- Drives the spline nut that turns a robot's 20 mm tool shaft, which slides through the middle.
- Datum: the nut's upper end face. The nut is 42 mm in diameter, with six M4 threads on 32 mm.
- Belt: HTD 5M, 575 mm long and 20 mm wide, from a 22-tooth pulley 209.5 mm away. Its middle runs 12.25 mm above the datum.
- Torque: 15 N m peak, reversing.
- Below: bearing screws reach 0.4 mm above the datum, from 28 mm radius outward. Inside them a 50 mm recess goes 3.3 mm below it.
- Above: another pulley turns independently. Its 48 mm hub comes down to 9.7 mm, its screw heads to 7.5 mm, and its wider rim begins at 25 mm.
- 2,000 a year.

Belt length and centre distance call for 40 teeth, so the pulley is 62.5 mm across. It is turned from 6061-T6, the grooves are milled, and it is anodised against belt wear.

The toothed face is 21.5 mm long for the 20 mm belt. The other pulley's hub hangs into that height, so I hollow the top into a well, 50 mm wide and 19.5 mm deep. That leaves 1 mm round the hub and about 4 mm of metal under the grooves.

The well's floor is a 3.5 mm web, screwed to the nut. 15 N m at 16 mm radius is 940 N, which six M4 button-head screws hold by friction. Their 2.2 mm heads stay 1.8 mm below the other pulley's screws; 4 mm cap heads would reach them. A recess 2 mm deep fits over the nut and centres the pulley.

Below the teeth, a 48 mm hub dips into the bearing's recess. It lifts the teeth about 1 mm clear of the bearing's screws. The 22 mm bore clears the shaft.

The part in CadQuery (millimetres):

```python
"""Roll nut pulley. z = 0 is the hub's lower end, 2 mm below the nut's upper end face."""

import math
import cadquery as cq

LEAD_IN = 0.5
CLEAR = {3: 3.4, 4: 4.5, 5: 5.5, 6: 6.6, 10: 11}


def polar(radius, angle):
    return (radius * math.cos(angle), radius * math.sin(angle))


def circle_of(diameter, count, start=0):
    return [polar(diameter / 2, math.radians(start + 360 * k / count)) for k in range(count)]


BELT_PITCH = 5
PITCH_LINE = 0.57
TOOTH_GAP = 3.175
TOOTH_DEEP = 2.16
TIP_R = 0.48
ROLL_BELT = dict(length=575, wide=20, nut=40, motor=22, face=21.5)
NUT_HUB_LONG, NUT_HUB_D, NUT_PULLEY_BORE, NUT_PULLEY_RECESS, NUT_PULLEY_WEB, ROLL_WELL = 3.5, 48, 22, 2, 3.5, 50


def pulley_radius(teeth):
    return teeth * BELT_PITCH / (2 * math.pi) - PITCH_LINE


NUT_D = 42
NUT_BOLTS = circle_of(32, 6)


def turned(points):
    """Corners (radius, z), revolved about Z."""
    return cq.Workplane("XZ").polyline(points).close().revolve(360, (0, 0, 0), (0, 1, 0))


def seat(d, depth):
    """A bore down from z = 0, with its lead-in."""
    return turned([(0, 0), (d / 2 + LEAD_IN, 0), (d / 2, -LEAD_IN), (d / 2, -depth), (0, -depth)])


def toothed(teeth):
    """The outline of an HTD 5M pulley: round grooves, which open to the rim through the tips' radius."""
    rim, gap = pulley_radius(teeth), TOOTH_GAP / 2
    centre = rim - TOOTH_DEEP + gap
    pitch = 2 * math.pi / teeth

    # The tip radius touches the rim at rim_angle and the groove at (groove_r, groove_angle), from the groove's middle
    tip = rim - TIP_R
    rim_angle = math.acos((tip**2 + centre**2 - (gap + TIP_R) ** 2) / (2 * tip * centre))
    tip_x, tip_y = polar(tip, rim_angle)
    share = gap / (gap + TIP_R)
    x, y = centre + (tip_x - centre) * share, tip_y * share
    groove_r, groove_angle = math.hypot(x, y), math.atan2(y, x)

    wheel = cq.Workplane("XY").moveTo(*polar(rim, rim_angle - pitch))
    for k in range(teeth):
        a = k * pitch
        wheel = (
            wheel.threePointArc(polar(rim, a - pitch / 2), polar(rim, a - rim_angle))
            .tangentArcPoint(polar(groove_r, a - groove_angle), relative=False)
            .threePointArc(polar(centre - gap, a), polar(groove_r, a + groove_angle))
            .tangentArcPoint(polar(rim, a + rim_angle), relative=False)
        )
    return wheel.close()


ROLL_NUT_PULLEY = (ROLL_BELT, NUT_HUB_LONG, NUT_PULLEY_RECESS, ROLL_WELL)


def nut_pulley(belt, hub_long, recess, well):
    hub, rim, long, c = NUT_HUB_D / 2, pulley_radius(belt["nut"]), hub_long + belt["face"], LEAD_IN
    section = [(0, 0), (hub - c, 0), (hub, c), (hub, hub_long), (rim + c, hub_long), (rim + c, long - 2 * c), (rim - c, long), (0, long)]
    pulley = toothed(belt["nut"]).extrude(long).intersect(turned(section))
    pulley = pulley.cut(seat(well, long - recess - NUT_PULLEY_WEB).translate((0, 0, long)))
    if recess:
        pulley = pulley.cut(seat(NUT_D, recess).rotate((0, 0, 0), (1, 0, 0), 180))
    bore = cq.Workplane("XY").circle(NUT_PULLEY_BORE / 2).extrude(long)
    bolts = cq.Workplane("XY").pushPoints(NUT_BOLTS).circle(CLEAR[4] / 2).extrude(long)
    return pulley.cut(bore).cut(bolts)


result = nut_pulley(*ROLL_NUT_PULLEY)
```
